A drone's arm folds sideways about a vertical pin. This part sits on the arm's fixed tube and holds the pin. Open, it also carries the rotor's thrust. Datum: the hinge plane on the arm's axis, x outward, z up.

- Fixed tube: 39.5 mm outside, ending at x = -6 behind a 1 mm rubber flange, with M4 threads on four sides at x = -63 and -34.
- Pin: 6 mm, at x = -11, y = -30. The moving part's knuckle is 30.8 mm high, with a 1.6 mm washer above and below.
- The moving 40 mm tube starts at x = 1.3. The moving part covers its -y side, and its root plate, 30.8 mm high, reaches back to x = -4 there; this part supports the +y side.
- A locking sleeve screws over both: 48 mm thread, 5 mm lead, and cones that lose 1 mm of radius in 6 mm, 51 mm across from x = 0 and 44.8 mm from x = 42.
- A 36 mm high clip is bolted on by a vertical M3 at x = -4.4, y = 33.5.
- Folded, the next arm's 40 mm tube lies level across the nose, its axis through (84, 0) and (59.6, 33.5).
- Leads pass through the middle in a 16 mm conduit. Round them, a lip on the moving tube's liner, 30.7 mm across, reaches back to x = -3.7; the passage must clear it.
- Load: 150 N upward at x = 458.
- 6,000 a year, used outdoors.

The thrust bends this part with 150 N x 458 mm = 69 N m. The nose that takes it is only half a shell and warps as it bends. I estimate 125 MPa in it, still to be tested, which rules out glass-filled nylon. Sleeve, fork, ears and threaded nose in one piece, 6,000 times a year, make it a die casting in A380.

The thread is flattened where the two shells part, so the die can open. The nose's edges run into the flange in 4 mm radii, as this is the most stressed corner.

The fork opens 34 mm for knuckle and washers. Its cheeks are 6 mm thick and pocketed to keep the metal even. Two ears hold the clip, and the nose's tip is hollowed for the folded neighbour.

Casting draft would leave the tube loose, so the socket is bored to 39.6 mm, up to a stop at x = -5. The pin hole is finished to 6.1 mm. The clip bolt's holes and the 1.5 mm deep pocket for its nut would stick in the die if they were cast without draft. So the holes are drilled to 3.4 mm, and the pocket's walls lean 2 degrees, from 5.8 mm across flats at the mouth to 5.7 mm at the floor, which clears the 5.5 mm nut. Straight holes for the pin would stick too: they are cast with 2 degrees, narrowing inward from 5.5 to 5.1 mm, which the finishing cuts away.

The part in build123d (millimetres):

```python
"""Fixed hinge half."""

import math
from functools import cache
from build123d import *

ARMS = 6
ARM_STEP = 360 / ARMS
ROTOR_R = 800
DRAFT = 0.6  # ribs, pins and seats
WALL_DRAFT = 1
DIE_DRAFT = 3  # the fillets where the nose's edges meet the flange
FIT = 0.1  # play of a tube in a machined seat
LEAD_IN = 0.5
M3_CLEAR = 3.4
SPIGOT_D = 39.5  # the turned ends of an inner tube
SOCKET_D = SPIGOT_D + FIT
TUBE_D = 40
TUBE_WALL = 2
TUBE_R = TUBE_D / 2
GROMMET_SEAT = 1
HINGE_R = 342  # the hinge's sizes count from its flange face
PIVOT = (-11, -30)
FOLD = 114
SLEEVE_D, SLEEVE_L, TUBE_STOP = 45, 76, -5
SLEEVE_SCREWS_X, SLEEVE_SCREW_HOLE = (-63, -34), 4.3
SLEEVE_BLEND_D, SLEEVE_BLEND_X = 50, (-16, -13)  # the collar between sleeve and flange
GUSSET_Z, GUSSET_T, GUSSET_REACH = 9, 2.6, (-25, 33)
PAD_Z, SCREW_PAD_D, MIDDLE_PAD_D = 23, 8.4, 12
CABLE_BORE = 32
FORK_Z, FORK_BACK, FORK_Y, FORK_WALL = 17, -27, -39, 2.5
FORK_CELL_H = 6.2
FORK_CELL_PITCH = 8.8
PIN_D = 6
PIN_HOLE = 6.1
PIN_CORE_D = 5.5  # at the fork's outer faces
KNUCKLE_R = 6.5
EAR_Z, EAR_BACK, EAR_Y = 18, -11, 40
LEAD, THREAD_D, THREAD_DEPTH, FLANK, BACKLASH = 5, 48, 1.5, 30, 0.3  # trapezoidal lock thread
THREAD_R, CORE_R = THREAD_D / 2, THREAD_D / 2 - THREAD_DEPTH
THREAD_L, CONE_X, CONE_R = 36, (42, 48), (22.4, 21.4)
ROOT_CONE_X, ROOT_CONE_R = (0, 6.6), (25.5, 24.4)  # 1 in 6 like the other; it thickens the shells where they bend most
SHELL_START = 0.3
SHELL_L = 54
NOSE_FILLET = 4
LINER_FLANGE = 1
TUBE_START = SHELL_START + LINER_FLANGE
CLIP_Y, CLIP_T, CLIP_BOLT_X = 28, 11, -4.4
CLIP_NUT_POCKET = (5.8, 1.5)  # flats at the mouth, and depth
TUBE_END = -50
Z_TO_X = Rot(0, 90, 0)


def tan(angle):
    return math.tan(math.radians(angle))


def level(z):
    return Plane.XY.offset(z)


def side(y):
    """A sketch plane at y with x and z as its axes; it faces -y."""
    return Plane.XZ.offset(-y)


def turned(profile):
    """A body of revolution about z from (radius, height) corners."""
    with BuildPart() as body:
        with BuildSketch(Plane.XZ):
            Polygon(*profile, align=None)
        revolve(axis=Axis.Z)
    return body.part


def peg(d, start, end, draft=DRAFT):
    """A boss or core pin on z, d across at start, that narrows towards end."""
    return turned([(0, start), (d / 2, start), (d / 2 - abs(end - start) * tan(draft), end), (0, end)])


def lead_in(d, mouth, way, size=LEAD_IN):
    """The chamfer at the mouth of a bore on z, which runs that way; it reaches on into the stock that is left for reaming."""
    return turned([(0, mouth), (d / 2 + size, mouth), (d / 2 - 0.7, mouth + way * (size + 0.7)), (0, mouth + way * (size + 0.7))])


def block(x, y, z):
    """A box between two values on each axis."""
    return Solid.make_box(*(abs(b - a) for a, b in (x, y, z)), Plane((min(x), min(y), min(z))))


def drawn(plane, corners, depth, draft=DRAFT, both=False):
    """A polygon drawn out of its plane with draft."""
    with BuildPart() as body:
        with BuildSketch(plane):
            Polygon(*corners, align=None)
        extrude(amount=depth, dir=plane.z_dir, taper=draft, both=both)
    return body.part


def span(u, v):
    """The corners of a rectangle between two values on each axis."""
    (u0, u1), (v0, v1) = sorted(u), sorted(v)
    return [(u0, v0), (u1, v0), (u1, v1), (u0, v1)]


OUTER_TUBE_L = ROTOR_R + TUBE_END - GROMMET_SEAT - HINGE_R - TUBE_START
ROUND_THE_TUBE = [Rot(90 * k, 0, 0) for k in range(4)]
NEXT_HINGE = Pos(-HINGE_R, 0) * Rot(0, 0, ARM_STEP) * Pos(HINGE_R, 0)
FOLDED_TUBE = NEXT_HINGE * Pos(*PIVOT) * Rot(0, 0, -FOLD) * Pos(-PIVOT[0], -PIVOT[1]) * Z_TO_X


def groove_width(r, inside):
    """The width of the lock thread's groove at radius r."""
    return (LEAD + BACKLASH) / 2 + 2 * (r - (THREAD_R + CORE_R) / 2) * tan(FLANK) * (-1 if inside else 1)


def thread_grooves(root, mouth, inside, start, turns):
    """Single turns of the right-handed lock thread's groove, on z."""
    corners = [(r, way * groove_width(r, inside) / 2) for r, way in ((root, -1), (mouth, -1), (mouth, 1), (root, 1))]
    section = Face(Wire.make_polygon([(r, 0, z) for r, z in corners]))
    turn = Solid.sweep(section, Wire([Edge.make_helix(LEAD, LEAD, root)]), is_frenet=True)
    return [Pos(0, 0, start + k * LEAD) * turn for k in range(turns)]


@cache
def threaded_shell(length):
    """Both half shells of the hinge as one tube on x, with a cone at each end of its thread; the thread is flattened where they part."""
    bore = TUBE_R + FIT
    end = [(CONE_R[1], length)] if length > CONE_X[1] else []
    with BuildPart() as shell:
        add(turned([(bore, -1), (CONE_R[0], -1), (CONE_R[0], 0.6), (THREAD_R, 2.2), (THREAD_R, THREAD_L - 1.6), (CONE_R[0], THREAD_L), *zip(CONE_R, CONE_X), *end, (bore, length)]))
        for groove in thread_grooves(CORE_R, THREAD_R + 0.3, False, -LEAD, THREAD_L // LEAD + 2):
            add(groove, mode=Mode.SUBTRACT)
    with BuildPart() as flattened:
        add(Z_TO_X * shell.part)
        add(drawn(side(0), span((-5, length + 5), (-CORE_R + 0.2, CORE_R - 0.2)), THREAD_R + 1, 2, both=True), mode=Mode.INTERSECT)
        add(Z_TO_X * turned([(CORE_R - 0.8, -1), (ROOT_CONE_R[0], -1), *zip(ROOT_CONE_R, ROOT_CONE_X), (CORE_R - 0.8, ROOT_CONE_X[1] + 2.4)]))
    return flattened.part


LUG_PLAN = [(EAR_BACK, 0), (FORK_BACK, -TUBE_R)]  # the slanted back of the fork
LUG_POCKETS = [(span((-9, -2.5), (-22, -9.5)), 3), ([(-11, -9.5), (-11, -22), (-24, -22), (-24, -20.5), (-15, -9.5)], 3),
               (span((-24.5, -19), (-29, -23.8)), 4), (span((-24.5, -19), (-36.5, -31)), 4), (span((-8.5, -2.5), (9.5, 26)), 2.3)]
CLIP_BOLT = (CLIP_BOLT_X, CLIP_Y + CLIP_T / 2)
EAR_WEB = 2.5


def four_high(pitch):
    return Locations(*[(0, 0, (k - 1.5) * pitch) for k in range(4)])


def fixed_half_core():
    """The room for the inner tube, with stock for boring, and the cable bore beyond it."""
    return Z_TO_X * (peg(SOCKET_D - 0.6, -SLEEVE_L, TUBE_STOP - 0.3, DRAFT) + lead_in(SOCKET_D, -SLEEVE_L, 1) + peg(CABLE_BORE, TUBE_STOP - 1, 1, 2))


@cache
def fixed_half_moulding():
    """The fixed hinge half as it leaves the die, with stock in its bore."""
    nose, outer = threaded_shell(CONE_X[1]), SLEEVE_D / 2
    with BuildPart() as fork:
        add(drawn(side(0), span((FORK_BACK, 0), (-PAD_Z - 1, PAD_Z + 1)), -FORK_Y))
        (near_x, _), (far_x, far_y) = LUG_PLAN
        add(drawn(level(0), [(2, 1), (near_x + 0.5, 1), (far_x - 1.9, far_y - 2), (far_x - 1.9, FORK_Y - 2), (2, FORK_Y - 2)], PAD_Z, WALL_DRAFT, both=True), mode=Mode.INTERSECT)
        gap = FORK_Z + (PIVOT[1] - FORK_Y + PIN_D) * tan(DRAFT)
        add(drawn(side(FORK_Y).reverse(), span((PIVOT[0] - KNUCKLE_R - 1.5, 2), (-gap, gap)), -FORK_Y), mode=Mode.SUBTRACT)
        with four_high(FORK_CELL_PITCH):
            add(drawn(side(FORK_Y).reverse(), span((FORK_BACK + FORK_WALL, PIVOT[0]), (-FORK_CELL_H / 2, FORK_CELL_H / 2)), far_y + 0.5 - FORK_Y), mode=Mode.SUBTRACT)
    with BuildPart() as ears:
        add(drawn(side(0).reverse(), span((EAR_BACK, 0), (-PAD_Z - 1, PAD_Z + 1)), EAR_Y))
        add(block((EAR_BACK - 1, 1), (0, EAR_Y), (-PAD_Z, PAD_Z)), mode=Mode.INTERSECT)
        gap = EAR_Z + (EAR_Y - CLIP_Y) * tan(DRAFT)
        add(drawn(side(EAR_Y), span((EAR_BACK + EAR_WEB - (EAR_Y - CLIP_Y) * tan(DRAFT), 2), (-gap, gap)), EAR_Y), mode=Mode.SUBTRACT)
    with BuildPart() as blend:
        add(Z_TO_X * turned([(0, SLEEVE_BLEND_X[0]), (outer, SLEEVE_BLEND_X[0]), (SLEEVE_BLEND_D / 2, SLEEVE_BLEND_X[1]), (SLEEVE_BLEND_D / 2, EAR_BACK + 1), (0, EAR_BACK + 1)]))
        add(block((-SLEEVE_L, 0), (0, EAR_Y), (-PAD_Z, PAD_Z)), mode=Mode.INTERSECT)
    with BuildPart() as gusset:
        reach_x, reach_y = GUSSET_REACH
        add(drawn(side(CABLE_BORE / 2).reverse(), span((reach_x, EAR_BACK + 1), (-GUSSET_T / 2, GUSSET_T / 2)), reach_y - CABLE_BORE / 2, 1.5))
        add(drawn(level(-GUSSET_T), [(reach_x, 0), (reach_x, TUBE_R), (EAR_BACK + 1, reach_y), (EAR_BACK + 1, 0)], 2 * GUSSET_T, 0), mode=Mode.INTERSECT)
    with BuildPart() as recess:  # the flange face leans, for draft
        add(Z_TO_X * peg(TUBE_D + 2 * FIT, -2, 2, 0))
        add(block((-2, 2), (FORK_Y - 1, 0), (-PAD_Z - 1, PAD_Z + 1)))
        add(drawn(level(-30), [(-0.5 + y * tan(DRAFT), y) for y in (-50, 50)] + [(3, 50), (3, -50)], 60, 0), mode=Mode.INTERSECT)
    with BuildPart() as foot:  # rounds an edge of the nose into the flange
        reach = NOSE_FILLET - 0.6
        add(drawn(side(0), span((-2, reach), (TUBE_R + FIT, PAD_Z)), NOSE_FILLET, DIE_DRAFT))
        with Locations((reach, -NOSE_FILLET)):
            Cylinder(NOSE_FILLET, 2 * PAD_Z, mode=Mode.SUBTRACT)
    with BuildPart() as half:
        add(Z_TO_X * turned([(0, -SLEEVE_L), (outer - 0.4, -SLEEVE_L), (outer, 0.4 - SLEEVE_L), (outer, -0.3), (0, -0.3)]))
        add([fork.part, ears.part, blend.part])
        with Locations((0, 0, GUSSET_Z), (0, 0, -GUSSET_Z)):
            add(gusset.part)
        with Locations(*[(x, 0) for x in SLEEVE_SCREWS_X]), Locations(*ROUND_THE_TUBE[:2]):
            Cylinder(SCREW_PAD_D / 2, 2 * PAD_Z)
        with Locations((sum(SLEEVE_SCREWS_X) / 2, 0)):
            Cylinder(MIDDLE_PAD_D / 2, 2 * PAD_Z)
        add(recess.part, mode=Mode.SUBTRACT)
        add(drawn(side(-outer - 1).reverse(), span((TUBE_STOP - 0.4, 2), (-FORK_Z + 0.2, FORK_Z - 0.2)), outer - 4), mode=Mode.SUBTRACT)
        add(nose & block((-2, SHELL_L), (0, 30), (-30, 30)))
        add([foot.part, foot.part.mirror(Plane.XY)])
        add(FOLDED_TUBE * peg(TUBE_D + 3, 0, OUTER_TUBE_L, 0), mode=Mode.SUBTRACT)  # room for the folded neighbour
        add(fixed_half_core(), mode=Mode.SUBTRACT)
        for corners, depth in LUG_POCKETS:
            pocket = drawn(level(PAD_Z - depth), corners, depth, -2)
            add([pocket, pocket.mirror(Plane.XY)], mode=Mode.SUBTRACT)
        with Locations(*[(x, 0) for x in SLEEVE_SCREWS_X]), Locations(*ROUND_THE_TUBE):
            add(peg(SLEEVE_SCREW_HOLE, TUBE_R - TUBE_WALL, PAD_Z, -1.5), mode=Mode.SUBTRACT)
        with BuildSketch(level(-PAD_Z)), Locations(CLIP_BOLT):
            RegularPolygon(CLIP_NUT_POCKET[0] / 2, 6, major_radius=False, rotation=30)
        extrude(amount=CLIP_NUT_POCKET[1], taper=2, mode=Mode.SUBTRACT)
        with Locations(PIVOT):  # a core from each side
            add([peg(PIN_CORE_D, way * PAD_Z, 0, 2) for way in (1, -1)], mode=Mode.SUBTRACT)
            add(lead_in(PIN_HOLE, PAD_Z, -1), mode=Mode.SUBTRACT)
    return half.part


moulding = fixed_half_moulding()
with BuildPart() as half:
    add(moulding)
    add(Z_TO_X * peg(SOCKET_D, -SLEEVE_L, TUBE_STOP, 0), mode=Mode.SUBTRACT)
    with Locations(PIVOT):
        Cylinder(PIN_HOLE / 2, 2 * PAD_Z, mode=Mode.SUBTRACT)
    with Locations(CLIP_BOLT):  # drilled, as a straight core would stick
        Cylinder(M3_CLEAR / 2, 2 * PAD_Z, mode=Mode.SUBTRACT)

result = half.part
```
